- Sits between the two 6002 ball bearings (15 x 32 x 9 mm) of a drone's rotor motor and turns with the shaft.
- The shaft is 15.01 mm in diameter. The bearings' inner rings are pressed onto it, one after the other, against a collar.
- The outer rings rest on two shoulders in the housing, 8 mm apart. The housing's bore between them is 29 mm.
- It must touch only the inner rings, whose shoulder is about 20 mm in diameter.
- Loads: the press force at assembly, then up to 240 N of rotor thrust. Speed: 3,200 rpm.
- Damp air reaches it. 800 a year.

When the second bearing is pressed on, the force must run from inner ring to inner ring and not through the balls. A plain sleeve does that. Its length has to match the housing's shoulders, so it is 8 mm, and it is faced to length after parting off. It must never be shorter than the distance between the shoulders, or the press force goes through the balls after all; a slightly longer one only leaves a little end play. So the drawings must ask for 8.00 to 8.05 mm on the spacer and 7.95 to 8.00 mm between the shoulders. General tolerances won't do here.

I give it a bore of 15.25 mm, which slides over the shaft without a press. The outside is 19 mm: inside the inner ring's shoulder, and 5 mm clear of the housing all round. Small 0.3 mm chamfers take the burr off the outer edges. The ring of contact left is about 75 mm², so 240 N of thrust makes only 3 MPa. The press force is the greater load. A 6002's bore may be 0.008 mm under 15 mm, so the ring grips the shaft by up to 0.018 mm and takes about 3 kN to press on. If all of that came on the spacer, it would make 40 MPa; 303 stainless yields at 200 MPa or more.

The stress would allow almost any metal. I choose 303 stainless because it turns freely from bar and doesn't rust in damp air, and passivate it.

CAD program (CadQuery, mm):

```python
"""Bearing spacer. Between the inner rings, so that no press force goes through the balls."""

import cadquery as cq

TOWER_H = 26
BEARING_BORE = 15
BEARING_W = 9


def rod_profile(d, length, bore, lead):
    return [(bore / 2, 0), (d / 2 - lead, 0), (d / 2, lead), (d / 2, length - lead), (d / 2 - lead, length), (bore / 2, length)]


SPACER_PROFILE = rod_profile(BEARING_BORE + 4, TOWER_H - 2 * BEARING_W, BEARING_BORE + 0.25, lead=0.3)

spacer = cq.Workplane("XZ").polyline(SPACER_PROFILE).close().revolve(360, (0, 0), (0, 1))

result = spacer
```
